Wanted: a soft finger that curls round fruit and balls of 60 to 100 mm when they press on its middle. A gripper has two, facing each other, so 2,000 a year plus spares, as fingers wear.

Datum: the midpoint between two mounting sleeves, y up. The sleeves are 4.5 mm in diameter and sit at x = ±9. Two plates 15 mm apart hold the root and reach down to y = −5.3. Links above allow nothing higher than y = 7.8. The tip may reach y = −80 at most.

Work presses with up to 21 N, between 34 and 55 mm below datum. The same finger must serve left and right, and a fitter slides it in from below by hand. It sees 5 to 40 °C, juice and damp cloths.

A finger that curls towards its load can be a wedge of two walls joined by ribs that hinge. I mould it in TPU of about 95 Shore A; one mould pays at this number, with spares.

The wedge has a 20 degree apex and is 83 mm long with a 2 mm tip radius. At the faces, its walls thin from 2.3 mm near the root to about 1.4 mm near the tip. Six free ribs stand at 10 mm pitch. Their necks are 1.1 mm at the faces, and the longer ribs are 2.8 mm thick in the middle, so they bend at the necks.

The mould parts at a third of the depth. The drafts are matched to give two like faces, so one finger fits both sides.

The root is 15.3 mm deep and gets squeezed by 0.3 mm; small ramps lead it in. Its holes are 4.8 mm at the mouth, and the draft narrows them to grip the sleeves. Three slots core the root.

CAD program (CadQuery, mm):

```python
"""Finger. Two walls joined by ribs that hinge on thin necks. It parts off the middle of its depth, with the drafts so matched that both faces are alike."""

from math import cos, radians, tan
import cadquery as cq

HOLDER_GAP = 15  # between the side plates
FINGER_DEPTH = HOLDER_GAP + 0.3  # drawn free: the side plates squeeze its root
FINGER_ROOT, FINGER_TIP, TIP_R, APEX = 7.4, 75.6, 2, 20
WINDOW_APEX, WINDOW_R = 18.4, 0.5  # the walls thin toward the tip
RIBS, RIB_FIRST, RIB_PITCH = 7, 4.4, 10
RIB_T, NECK_T, RIB_RAMP, RIB_MARGIN, RIB_BUMP = 2.8, 1.1, 1.1, 7.2, 0.3  # at the faces; the draft makes a neck 1.4 on average
ROW_HOLES, ROW_PITCH = 4, 6
ROOT_HOLE_D = 4.8  # its mouth leads a spacer sleeve in, and the waist of its draft grips it
ROOT_SLOTS, ROOT_SLOT_L, ROOT_SLOT_W, ROOT_SLOT_PITCH, ROOT_SLOT_Y = 3, 8, 1.8, 9.6, 4.7  # coring
ROOT_RAMP_L, ROOT_RAMP_H = 1.2, 0.4  # leads the root in between the side plates
EJECTOR_DEPTH = FINGER_DEPTH * 2 / 3  # lies in the mould's ejector half, which so keeps the finger
CORE_DRAFT, OUTER_DRAFT = 1.5, 1  # in that half, and twice as much in the sprue half
FINGER_PARTING = EJECTOR_DEPTH - FINGER_DEPTH / 2


def half_width(y, radius=TIP_R, apex=APEX):
    """Half the width at y of a wedge that ends in that radius about the centre of the finger's tip."""
    return radius / cos(radians(apex / 2)) + (y + FINGER_TIP - TIP_R) * tan(radians(apex / 2))


def wedge(top, radius, apex):
    """The corners of such a wedge, from its point up to top and back."""
    half = half_width(top, radius, apex)
    point = (0, top - half / tan(radians(apex / 2)))
    return [point, (half, top), (-half, top), point]


def row(count, pitch, y):
    """The centres of a row across the finger at y."""
    return [((k - (count - 1) / 2) * pitch, y) for k in range(count)]


def finger_openings():
    """The windows and slots as they lie in the finger's faces."""
    openings = cq.Sketch().polygon(wedge(-RIB_FIRST, WINDOW_R, WINDOW_APEX))
    for y in (-RIB_FIRST - k * RIB_PITCH for k in range(RIBS)):
        flat = half_width(y) - RIB_MARGIN
        openings = openings.push([(0, y)]).rect(2 * half_width(y), NECK_T, mode="s").reset()
        if flat > -RIB_RAMP:
            flat = max(flat, RIB_BUMP)
            side = [(flat, -RIB_T / 2), (flat + RIB_RAMP, -NECK_T / 2), (flat + RIB_RAMP, NECK_T / 2), (flat, RIB_T / 2)]
            rib = [*side, *[(-u, -v) for u, v in side], side[0]]
            openings = openings.polygon([(u, y + v) for u, v in rib], mode="s").reset()
    return (
        openings.vertices()
        .fillet(WINDOW_R)
        .reset()
        .push(row(ROOT_SLOTS, ROOT_SLOT_PITCH, ROOT_SLOT_Y))
        .slot(ROOT_SLOT_L - ROOT_SLOT_W, ROOT_SLOT_W)
        .reset()
    )


def drafted(sketch, draft, start, end):
    """The sketch's faces drawn from height start to end, narrowing by what the draft takes over the ejector half."""
    inset = EJECTOR_DEPTH * tan(radians(draft))
    solids = []
    for face in sketch:
        wide = face.outerWire()
        narrow = wide.offset2D(-inset, "intersection")[0]
        solids.append(
            cq.Solid.makeLoft([wide.translate(cq.Vector(0, 0, start)), narrow.translate(cq.Vector(0, 0, end))], True)
        )
    return cq.Compound.makeCompound(solids)


openings = finger_openings()
outline = cq.Sketch().polygon(wedge(FINGER_ROOT, TIP_R, APEX)).vertices().fillet(TIP_R).reset()

ejector_half, sprue_half = (
    cq.Workplane(obj=drafted(outline, OUTER_DRAFT, FINGER_PARTING, z).Solids()[0]).cut(
        drafted(openings, CORE_DRAFT, z, FINGER_PARTING)
    )
    for z in (-FINGER_DEPTH / 2, FINGER_DEPTH / 2)
)

root_hole = (
    cq.Workplane("XZ")
    .polyline(
        [
            (0, -FINGER_DEPTH / 2),
            (ROOT_HOLE_D / 2, -FINGER_DEPTH / 2),
            (ROOT_HOLE_D / 2 - EJECTOR_DEPTH * tan(radians(CORE_DRAFT)), FINGER_PARTING),
            (ROOT_HOLE_D / 2, FINGER_DEPTH / 2),
            (0, FINGER_DEPTH / 2),
        ]
    )
    .close()
    .revolve(360, (0, 0), (0, 1))
)
root_holes = cq.Workplane().pushPoints(row(ROW_HOLES, ROW_PITCH, 0)).eachpoint(lambda loc: root_hole.val().moved(loc))

ramp = (
    cq.Workplane("YZ")
    .polyline(
        [
            (FINGER_ROOT, FINGER_DEPTH / 2),
            (FINGER_ROOT - ROOT_RAMP_L, FINGER_DEPTH / 2),
            (FINGER_ROOT, FINGER_DEPTH / 2 - ROOT_RAMP_H),
        ]
    )
    .close()
    .extrude(half_width(FINGER_ROOT), both=True)
)

finger = ejector_half.union(sprue_half).cut(root_holes).cut(ramp).cut(ramp.mirror("XY"))

result = finger
```
